- Front handle, control housing and front foot of a table grill. It is open at the top, where a separate cover closes it at z −6.
- Datum: middle of the plate's rear edge, rim top; front −y, up +z. Table at z −67.5.
- Hot plate over the shell: 324 x 226 mm with an arched front edge, z 0 to −6. The shell's wall starts 5 mm inside its edge at z −8.
- Steel shell above, up to 140 °C: floor underside z −31, front wall sloping 10 degrees. Holes of 3.9 mm at (±48, −192), (±57, −170) and (−8, −203); a 0.8 mm spring strip lies under the last.
- Cover: 3.5 mm screws from below at (±58, −222.5), its bosses ending at z −21.
- 6 mm thermostat spindle at x 75, z −23.5; 25 mm knob, back face at y −261.
- Snap-in lamp at x 54.5, z −12: body 11 x 6 mm, lens 14 x 9 mm, barbs gripping 6 mm behind the lens.
- Two 12 x 1.5 mm pads.
- Four fingers must fit. The foot takes 110 N when the lid is pressed on thick food.
- Wash water gets in. 60,000 a year.

A hand, mains parts and a hot shell meet here, so the handle is injection moulded in flame-retardant PA6-GF30, as a bowl with 2.3 mm walls.

It reaches back under the shell but keeps 1 mm of air to it; only the tail behind y −180 and four screw bosses touch; a fifth backs the strip. The bosses are 7.5 mm across with 2.8 mm pilots for thread-forming screws.

The finger slot is 94 mm wide, and a wall round it keeps fingers from the wiring. A hollow foot, 82 x 21 mm, carries the pads down to the table. In its floor a 4 mm hole lets wash water out.

The front slopes, while knob and lamp need upright faces. A round collar and a small pod give them those, formed with their openings by a slide from the front. A pocket behind the lamp's opening gives its barbs a square ledge. Two wells below take the cover's screws.

CAD program (CadQuery, mm):

```python
"""Lower handle."""

from math import cos, hypot, radians, tan
import cadquery as cq

RIM_Z = 67.5
WALL, DRAFT = 2.3, 1  # mouldings
PILOT_D = 2.8
TAPPING_CLEAR = 3.9
BOSS_D = 7.5
PAD_H = 1.5
PLATE_W = 324
PLATE_L = 226
CORNER_R = 20
ARCH_ANGLE, ARCH_R = 11, 340
SHELL_INSET = 5
SHELL_SLOPE = 10
SHELL_R = 8
SHELL_TOP, SHELL_Z = -8, -31
HANDLE_SCREWS = [(48, -192), (57, -170)]
STRIP_T = 0.8
CLIP_X = -8
CLIP_SCREW = -203
STEP_Z = -11
BELLY_Z = -48
SEAM_Z = -6  # between the bowl and its cover
HANDLE_ROWS = [(SEAM_Z, -276, 86, -249, 92.5, -234, 85, -158),
               (-16, -271, 84, -246, 91.5, -232, 84.5, -158.5),
               (-28, -261, 81.5, -240.5, 89, -227.5, 83.5, -159),
               (-39, -249, 78, -233, 85.5, -221, 80, -161),
               (BELLY_Z, -234, 72, -221, 78.5, -210, 72, -166)]
HANDLE_GATE = (0, -159, SHELL_Z)
HANDLE_GAP, HANDLE_TAIL = 1, -180  # an air gap to the shell; only bosses and tail touch it
COVER_SCREWS, COVER_SEAT = [(-58, -222.5), (58, -222.5)], -21  # in wells from below
BASE_GAP = 3
SLOT_W, SLOT_REAR, SLOT_SIDE, SLOT_FRONT, SLOT_FLARE = 94, -236.5, -251, -261, 3
FOOT_W = 82
FOOT_L = 21
FOOT_Y = -188.5
DRAIN, DRAIN_D = (0, FOOT_Y, PAD_H - RIM_Z), 4  # a weep hole for wash water
KNOB_X = 75
KNOB_Y = -261
KNOB_Z = -23.5
KNOB_D = 25
SPINDLE_D = 6
KNOB_GAP = 1
LAMP_X, LAMP_Y, LAMP_Z, LENS_W, LENS_H, LAMP_W, LAMP_H = 54.5, -267.5, -12, 14, 9, 11, 6
LAMP_SEAT = 6
BARB_W = 4
PLAY = 0.3


def rounded(width, length, radius):
    return cq.Sketch().rect(width, length).vertices().fillet(radius).reset()


def post(x, y, top, bottom_r, top_r, height):
    """An upright cone that hangs down from top."""
    return cq.Workplane(obj=cq.Solid.makeCone(bottom_r, top_r, height, cq.Vector(x, y, top - height)))


def knob_cone(y, radius, length, draft):
    """A cone on the knob's axis that runs inward from y and widens by draft."""
    end = radius + length * tan(radians(draft))
    return cq.Workplane(obj=cq.Solid.makeCone(
        radius, end, length, cq.Vector(KNOB_X, y, KNOB_Z), cq.Vector(0, 1, 0)))


def outline(inset, corner=None):
    """The plate's arched outline, moved in by inset."""
    a = radians(ARCH_ANGLE)
    x, peak = PLATE_W / 2 - inset, PLATE_L - ARCH_R + (ARCH_R - inset) / cos(a)
    points = [(x, -inset), (-x, -inset), (-x, x * tan(a) - peak), (0, -peak), (x, x * tan(a) - peak), (x, -inset)]
    return (
        cq.Sketch()
        .polygon(points)
        .vertices("<Y").fillet(ARCH_R - inset)
        .reset()
        .vertices("<X or >X").fillet(corner or CORNER_R - inset)
        .reset()
    )


def wall_inset(z):
    """How far the shell's outside lies within the plate's outline at height z."""
    return SHELL_INSET + (SHELL_TOP - z) * tan(radians(SHELL_SLOPE))


def tray(skin=0, top=SHELL_TOP):
    """The solid within the shell's outside, less skin all round."""
    inset = wall_inset(top) + skin / cos(radians(SHELL_SLOPE))
    return (
        cq.Workplane("XY", origin=(0, 0, top))
        .placeSketch(outline(inset, corner=CORNER_R + SHELL_INSET - inset))
        .extrude(SHELL_Z + skin - top, taper=SHELL_SLOPE)
        .faces("<Z").edges().fillet(SHELL_R - skin)
    )


def handle_plan(row, z):
    _, nose, corner_x, corner_y, shoulder_x, shoulder_y, tail_x, tail_y = row
    return (
        cq.Workplane("XY", origin=(0, 0, z))
        .moveTo(corner_x, corner_y)
        .lineTo(shoulder_x, shoulder_y)
        .lineTo(tail_x, tail_y)
        .lineTo(-tail_x, tail_y)
        .lineTo(-shoulder_x, shoulder_y)
        .lineTo(-corner_x, corner_y)
        .threePointArc((0, nose), (corner_x, corner_y))
        .close()
        .val()
    )


def handle_form(skin=0):
    """The handle's outer body, less skin on its sloping sides."""
    inward = (0, 1, -0.7, 0.8, -1, 0.2, -1, -1)
    plans = []
    for n, row in enumerate(HANDLE_ROWS):
        above, below = HANDLE_ROWS[max(n - 1, 0)], HANDLE_ROWS[min(n + 1, len(HANDLE_ROWS) - 1)]
        slant = [hypot(1, (a - b) / (above[0] - below[0])) for a, b in zip(above, below)]
        plans.append(handle_plan([v + skin * way * k for v, way, k in zip(row, inward, slant)], row[0]))
    return cq.Workplane(obj=cq.Solid.makeLoft(plans))


def finger_slot(skin=0):
    x = SLOT_W / 2
    edge = (
        cq.Workplane("XY")
        .moveTo(x, SLOT_SIDE)
        .lineTo(x, SLOT_REAR)
        .lineTo(-x, SLOT_REAR)
        .lineTo(-x, SLOT_SIDE)
        .threePointArc((0, SLOT_FRONT), (x, SLOT_SIDE))
        .close()
        .val()
    )
    plan = (
        cq.Sketch()
        .face(edge)
        .vertices("<Y").fillet(9)
        .reset()
        .vertices(">Y").fillet(5)
        .reset()
    )
    if skin:
        plan = cq.Sketch().face(plan.wires().val().offset2D(skin)[0])
    return (
        cq.Workplane("XY", origin=(0, 0, SEAM_Z))
        .placeSketch(plan)
        .extrude(BELLY_Z, taper=-SLOT_FLARE)
    )


def plate_room(gap):
    """The step that keeps a handle off the hot plate."""
    return cq.Workplane("XY").placeSketch(outline(-gap)).extrude(STEP_Z, taper=3)


def shell_room():
    """What the shell and its air gap take out of a handle."""
    front = cq.Workplane("XY").box(400, 100, 100).translate((0, HANDLE_TAIL - 50, 0))
    return tray(-HANDLE_GAP, top=0).intersect(front).union(tray(top=0))


def handle(gap):
    """A bowl that reaches under the shell, with a walled finger slot, a foot, five screw bosses and two wells."""
    foot_h = BELLY_Z - PAD_H + RIM_Z
    below = cq.Workplane("XY", origin=(0, 0, BELLY_Z + WALL)).rect(600, 600).extrude(-10)
    foot_room = (
        cq.Workplane("XY", origin=(0, FOOT_Y, BELLY_Z + WALL))
        .placeSketch(rounded(FOOT_W - 2 * WALL, FOOT_L - 2 * WALL, 6 - WALL))
        .extrude(-foot_h, taper=3)
    )
    room = handle_form(WALL).cut(below).union(foot_room).cut(finger_slot(WALL))
    well_r, well_h = BOSS_D / 2 + 1.6, COVER_SEAT - BELLY_Z
    for x, y in COVER_SCREWS:
        room = room.cut(post(x, y, COVER_SEAT, well_r + well_h * tan(radians(DRAFT)), well_r, well_h))

    foot = (
        cq.Workplane("XY", origin=(0, FOOT_Y, BELLY_Z))
        .placeSketch(rounded(FOOT_W, FOOT_L, 6))
        .extrude(-foot_h, taper=3)
        .faces("<Z").edges().fillet(2)
    )
    # A collar for the knob and a pod for the lamp
    collar = knob_cone(KNOB_Y + KNOB_GAP, KNOB_D / 2 - 1.5, 32, DRAFT)
    pod = (
        cq.Workplane("XZ", origin=(LAMP_X, LAMP_Y, LAMP_Z))
        .placeSketch(rounded(LENS_W + 1, LENS_H + 1, 1.5))
        .extrude(-12, taper=-DRAFT)
    )
    body = (
        handle_form()
        .union(foot)
        .union(collar)
        .union(pod)
        .cut(room)
        .cut(finger_slot())
        .cut(shell_room())
        .cut(plate_room(gap))
    )

    # A flat for the gate, and bosses for the screws through the shell
    gate_x, gate_y, gate_z = HANDLE_GATE
    body = body.union(cq.Workplane("XY").box(20, 2, 2).translate((gate_x, gate_y - 1, gate_z - 1)))
    for x, y, top in (*[(side * x, y, SHELL_Z) for side in (-1, 1) for x, y in HANDLE_SCREWS],
                      (CLIP_X, CLIP_SCREW, SHELL_Z - STRIP_T)):
        body = body.union(post(x, y, top, BOSS_D / 2 + 0.3, BOSS_D / 2, top - BELLY_Z - 1))
        body = body.cut(post(x, y, top, PILOT_D / 2 - 0.15, PILOT_D / 2, top - BELLY_Z - 1.8))
    for x, y in COVER_SCREWS:
        seat = COVER_SEAT - WALL
        body = body.cut(post(x, y, seat, BOSS_D / 2 + 0.3, BOSS_D / 2, seat - BELLY_Z))
        body = body.cut(cq.Workplane("XY", origin=(x, y, seat)).circle(TAPPING_CLEAR / 2).extrude(WALL))
    return body


# The openings for the spindle and the lamp
spindle_hole = knob_cone(KNOB_Y, SPINDLE_D / 2 + 0.7, 24, -DRAFT)
lamp_hole = (
    cq.Workplane("XZ", origin=(LAMP_X, LAMP_Y, LAMP_Z))
    .rect(LAMP_W + PLAY, LAMP_H + PLAY)
    .extrude(-14)
)

hollow = knob_cone(KNOB_Y, KNOB_D / 2 - 1.5 - WALL, 30, -DRAFT).cut(handle_form())
drain = post(DRAIN[0], DRAIN[1], DRAIN[2] + WALL, DRAIN_D / 2, DRAIN_D / 2 + 0.1, WALL)

# A pocket gives the lamp's barbs a square ledge
flare = 2 * 12 * tan(radians(DRAFT))
pocket = (
    cq.Workplane("XY", origin=(LAMP_X, LAMP_Y + LAMP_SEAT + 3.5, LAMP_Z - LAMP_H / 2 - 1))
    .rect(BARB_W + 1.5, 7)
    .workplane(offset=12)
    .rect(BARB_W + 1.5 + flare, 7 + flare)
    .loft(ruled=True)
)

result = (
    handle(BASE_GAP)
    .cut(hollow)
    .cut(spindle_hole)
    .cut(lamp_hole)
    .cut(drain)
    .cut(pocket)
)
```
